The tread of a robotic mower's driven wheel has to climb a 40 per cent slope on wet grass without tearing the turf. At peak torque, 10 N m, it pushes with 83 N at the ground.

It sits on a glass-filled polypropylene wheel. Take the wheel axis as datum, with z outward from the middle plane, in mm. The rim is 212 in diameter. Its seat runs from z −23 to 20; beyond that the wheel steps inward and ends at z 23. Two rows of 18 fins stand on it, each row on a 20° pitch and offset from the other by 10°. Each fin starts at the middle plane, runs 17 toward its side, is about 3 thick and reaches radius 116.

The axle runs 120 above the ground. The tyre must never slip on its rim, also when wet and after years in the sun. Volume: 40,000 a year.

A TPE moulded over the finished wheel needs no glue and no fitting, and a polypropylene-compatible grade can bond to the rim. The fins carry the torque even if that bond fails.

The outside radius is 120, from the axle height. The base is at 111, so about 5 mm of TPE covers the rim and the lugs stand 9 proud to reach through the grass. Each lug covers one fin on its flanks, its outer end and its tip. The fin's inner end lies bare at the middle plane, flush with the lug's face, from the base up to radius 116; soft turf can touch it there. With 4 mm over the tip, the hard plastic does not carry the wheel on the ground.

Lugs are about 17 wide at the base and 11 at the tip: broad enough not to fold under 83 N, open enough to shed clippings. The two staggered rows bring a new lug down every 21 mm of travel.

Both rows start at the middle plane and taper by 1.5° toward the sides. The mould parts there and opens along the axle, without slides.

The part in CadQuery (millimetres):

```python
"""Tyre."""

import math
import cadquery as cq

ROOT_R = 0.8
TYRE_R, TYRE_BASE_R, RIM_R, TYRE_W, LUGS = 120, 111, 106, 46, 18


def lerp(table, at):
    """The rest of a table's row, read between the rows at its first value."""
    a, b = next(((a, b) for a, b in zip(table, table[1:]) if at <= b[0]), table[-2:])
    return [p + (q - p) * (at - a[0]) / (b[0] - a[0]) for p, q in zip(a[1:], b[1:])]


def lean(height, draft):
    return abs(height) * math.tan(math.radians(draft))


def outline(half):
    """A level outline, symmetric about the x axis, through the (x, y) corners of its upper half."""
    points = [(x, -y) for x, y in half] + half[::-1]
    return cq.Sketch().polygon(points + points[:1])


def rim_seat():
    """The crowned face (radius, z) on which the tyre is moulded."""
    return [(RIM_R - 0.3, -TYRE_W / 2), (RIM_R, 0), (RIM_R - 0.3, TYRE_W / 2 - 3)]


def staggered(count, plan, length):
    """Two rows of lugs that start at the tyre's middle, one half a pitch behind the other; plan gives their outline at a level."""
    lugs = cq.Workplane("XY")
    for way, shift in ((1, 0), (-1, 0.5)):
        end = way * length
        lug = (
            cq.Workplane("XY")
            .placeSketch(plan(0), plan(end).moved(cq.Location((0, 0, end))))
            .loft(ruled=True)
        )
        for k in range(count):
            lugs = lugs.add(lug.rotate((0, 0, 0), (0, 0, 1), 270 + (k + shift) * 360 / count))
    return lugs


def tread(count, root_r, tip_r, root, tip, length):
    slope = (root - tip) / 2 / (tip_r - root_r)

    def plan(z):
        inset = lean(z, 1.5)
        flank = inset * math.hypot(1, slope)
        return outline([
            (root_r + inset, root / 2 - slope * inset - flank),
            (tip_r - inset, tip / 2 + slope * inset - flank),
        ])

    return staggered(count, plan, length)


def lug_fins():
    def plan(z):
        seat, thinner = lerp([p[::-1] for p in rim_seat()], z)[0] - 0.1, lean(z, 1.5)
        half = [(seat - 1, 3.2), (seat, 3.2), (seat, 1.7 - thinner), (TYRE_R - 4 - thinner, 1.4 - thinner)]
        roots = cq.selectors.BoxSelector((seat - 0.5, -2, -1), (seat + 0.5, 2, 1))
        return outline(half).vertices(roots).fillet(ROOT_R)

    return staggered(LUGS, plan, TYRE_W / 2 - 6)


side = TYRE_W / 2
tyre = (
    cq.Workplane("XZ")
    .polyline([
        *rim_seat()[::-1],
        (TYRE_BASE_R - 1.5, -side),
        (TYRE_BASE_R, 1.5 - side),
        (TYRE_BASE_R + 0.5, 0),
        (TYRE_BASE_R, side - 1.5),
        (TYRE_BASE_R - 1.5, side),
        (RIM_R - 0.3, side),
    ])
    .close()
    .revolve(360, (0, 0, 0), (0, 1, 0))
    .union(tread(LUGS, TYRE_BASE_R - 2, TYRE_R, 19, 11, side - 2))
    .cut(lug_fins())
)

result = tyre
```
